A power supply slides into a server bay 69 wide and 41 high, connector end first. Its tray has a floor, a left wall and a face; this part closes the top and the right side. Origin: lower left corner of the face, y inward, z up.

- Outside: 68.5 wide, 185 long, 40.2 high.
- Tray's left wall: inner face x = 0.8, M3 screws from outside at y/z 38/35.4 and 145/35.4.
- Tray's right side: lip with outer face x = 67.7; screw at y/z 4.5/34; a 2 mm peg, 0.45 high, at 180/5.8 for location.
- Fan: x = 1.7 to 41.7, y = 3.8 to 31.8, top at z = 40.4. The bay's edge mustn't catch it.
- Latch tooth: leaves the top right edge at y = 6.2 to 13.4, z = 38 to 39, and moves sideways.
- Right wall carries a leaf spring (3 mm rivets at y/z 53/30.6, 63/30.6) and a grille (180/17, 180/32.8).
- A 50 x 115 label on top mustn't scrape.
- Yearly need: 200,000.

The fan's top stands 0.2 mm above the case's, so no sheet can pass over it. I cut the cover away to x = 42.9 and y = 32.3, then raise a 34 x 6 ramp by 0.3 mm just behind. Its top at z = 40.5 is 0.1 mm above the fan and meets the bay's edge first.

The part is 0.8 mm galvanised steel, stamped and bent in a progressive die. The top folds down into a full right wall and a short left lip that slides inside the tray's wall. Sheet this thin holds less than two turns of M3, so the lip has drawn collars for 1.8 mm of thread.

A notch from y = 5.6 to 14.4 frees the latch tooth. The peg enters a slot 2.2 high and 4 long. It fixes the wall's height and leaves the screws to settle its position lengthwise.

The right wall's one screw sits at the front, 34 mm up, so no screw holds its foot to the tray's lip. In a wall bent square, a bend 1 degree open would put the foot 0.7 mm out, more than the bay's 0.5 mm of play. So the die bends this wall 1.5 degrees past square. The model shows it free of the tray, with its foot 1 mm inward. Sprung out over the lip, the wall comes upright and presses on the lip all along, even with the bend 1 degree open.

Rivet and screw seats in the right wall are countersunk, since heads would rub in the bay. The label lies in a recess 0.3 mm deep.

The model, in FreeCAD:

```python
"""Cover."""

import FreeCAD as App
import Part
from FreeCAD import Vector

W, L, H = 68.5, 185, 40.2
T = 0.8  # sheet, and its inner bend radius
BEND = 2 * T
SKIRT_FOOT = 0.9  # lower edge of the cover's right wall
SKIRT_SET = 1.5  # degrees past square, so that this wall presses on the tray's lip all along
NOTCH_YS, NOTCH = (26, 96, 169), (10, 1.5)
HEM_FOOT, HEM_END = 32.4, 157  # the cover's left lip
PEG = (180, 5.8)
PEG_D = 2
RECESS_AT, RECESS, RECESS_DEPTH = (33.5, 111), (54, 134), 0.3
SCREW_D, SCREW_HEAD, COLLAR, SINK_DEPTH = 3, 5.5, 1, 0.55  # M3 in drawn collars
RIVET_HEAD = 4.2
SIDE_SCREW = (4.5, 34)  # y, z; clear of the bend
HEM_SCREWS = [(38, 35.4), (145, 35.4)]
GRILLE_FIXINGS = [(180, 17), (180, 32.8)]
FAN_DEPTH = 28
GROMMET_REAR = 3
FAN_Y = T + GROMMET_REAR
FAN_BAY = (42.9, FAN_Y + FAN_DEPTH + 0.5)  # cut out of the cover
RAMP_AT, RAMP, RAMP_H = (22.5, FAN_BAY[1] + 4.5), (34, 6), 0.3  # raised in the cover: it leads the bay's mouth over the fan
SLOT_FOOT = 37.3
TOOTH_NOTCH = (5.6, 14.4)
SPRING_Z = 30.6
SPRING_RIVETS = [(53, SPRING_Z), (63, SPRING_Z)]

X, Y, Z = Vector(1, 0, 0), Vector(0, 1, 0), Vector(0, 0, 1)


def span(xs, ys, zs):
    """A box between limits."""
    return Part.makeBox(
        xs[1] - xs[0], ys[1] - ys[0], zs[1] - zs[0], Vector(xs[0], ys[0], zs[0])
    )


def edges_along(shape, axis):
    """The straight edges of a box that run along an axis."""
    return [e for e in shape.Edges if abs(e.tangentAt(e.FirstParameter).dot(axis)) > 0.99]


def round_top(box, radius):
    """A box with its two long upper edges rounded."""
    middle = box.BoundBox.Center.z
    return box.makeFillet(radius, [e for e in edges_along(box, Y) if e.CenterOfMass.z > middle])


def panel(at, sizes, rise, z):
    """A rounded panel with 45 degree flanks that rises (or sinks) from the height z.

    It is T thick, so its straight-sided root reaches back past z.
    """
    flank = abs(rise)
    dx, dy = [size / 2 + flank for size in sizes]
    crest = z + rise
    root = crest - T if rise > 0 else crest + T
    plate = span(
        (at[0] - dx, at[0] + dx), (at[1] - dy, at[1] + dy), (min(crest, root), max(crest, root))
    )
    plate = plate.makeFillet(1 + flank, edges_along(plate, Z))
    rim = [e for e in plate.Edges if abs(e.CenterOfMass.z - crest) < 1e-5]
    return plate.makeChamfer(flank, rim)


def countersink(at, head):
    """A 90 degree countersink and its hole, from the outside of the right wall."""
    centre = Vector(W, *at)
    radius = head / 2 - SINK_DEPTH
    cone = Part.makeCone(head / 2, radius, SINK_DEPTH, centre, -X)
    return cone.fuse(Part.makeCylinder(radius, T, centre, -X))


# bent sheet: top, right wall and left lip
inside = round_top(span((2 * T, W - T), (0, L), (SKIRT_FOOT, H - T)), T)
cover = round_top(span((T, W), (0, L), (SKIRT_FOOT, H)), BEND)
cover = cover.cut(inside).cut(span((0, 2 * T), (0, L), (0, HEM_FOOT)))

cover = (
    cover.cut(span((0, FAN_BAY[0]), (0, FAN_BAY[1]), (0, H)))
    .cut(span((0, T + BEND), (HEM_END, L), (0, H)))
    .cut(span((W - BEND - 0.2, W), TOOTH_NOTCH, (SLOT_FOOT + 0.1, H)))
)

# notches and peg slot in the right wall
for y in NOTCH_YS:
    notch = span(
        (W - T, W),
        (y - NOTCH[0] / 2, y + NOTCH[0] / 2),
        (SKIRT_FOOT - NOTCH[1], SKIRT_FOOT + NOTCH[1]),
    )
    cover = cover.cut(notch.makeFillet(0.6, edges_along(notch, X)))

peg_y, peg_z = PEG
r = (PEG_D + 0.2) / 2
reach = PEG_D - r
a = Vector(W, peg_y - reach, peg_z - r)
b = Vector(W, peg_y + reach, peg_z - r)
c = Vector(W, peg_y + reach, peg_z + r)
d = Vector(W, peg_y - reach, peg_z + r)
slot = Part.Wire(
    [
        Part.LineSegment(a, b).toShape(),
        Part.Arc(b, Vector(W, peg_y + PEG_D, peg_z), c).toShape(),
        Part.LineSegment(c, d).toShape(),
        Part.Arc(d, Vector(W, peg_y - PEG_D, peg_z), a).toShape(),
    ]
)
cover = cover.cut(Part.Face(slot).extrude(Vector(-T, 0, 0)))

# stamped recess and ramp
cover = (
    cover.fuse(panel(RECESS_AT, RECESS, -RECESS_DEPTH, H - T))
    .cut(panel(RECESS_AT, RECESS, -RECESS_DEPTH, H))
    .fuse(panel(RAMP_AT, RAMP, RAMP_H, H))
    .cut(panel(RAMP_AT, RAMP, RAMP_H, H - T))
)

# stamped countersinks in the right wall
cover = cover.cut(countersink(SIDE_SCREW, SCREW_HEAD))
for at in SPRING_RIVETS + GRILLE_FIXINGS:
    cover = cover.cut(countersink(at, RIVET_HEAD))

# drawn M3 collars that stand on the inner face of the lip
for at in HEM_SCREWS:
    collar = Part.makeCylinder((SCREW_D + T) / 2, COLLAR, Vector(2 * T, *at), X)
    bore = Part.makeCylinder(SCREW_D / 2, 2 * COLLAR, Vector(2 * T - COLLAR, *at), X)
    cover = cover.fuse(collar).cut(bore)

# the right wall turned inward about the axis of its bend, and the bend carried on to meet it
axis = Vector(W - BEND, 0, H - BEND)
below = span((W - BEND, W), (0, L), (0, H - BEND))
wall = cover.common(below).rotated(axis, Y, SKIRT_SET)
bend = (
    Part.makePlane(T, L, Vector(W - T, 0, H - BEND))
    .revolve(axis, Y, SKIRT_SET)
    .cut(span((W - BEND, W), TOOTH_NOTCH, (SLOT_FOOT, H)))
)

result = cover.cut(below).fuse(bend).fuse(wall).removeSplitter()
Part.show(result)
```
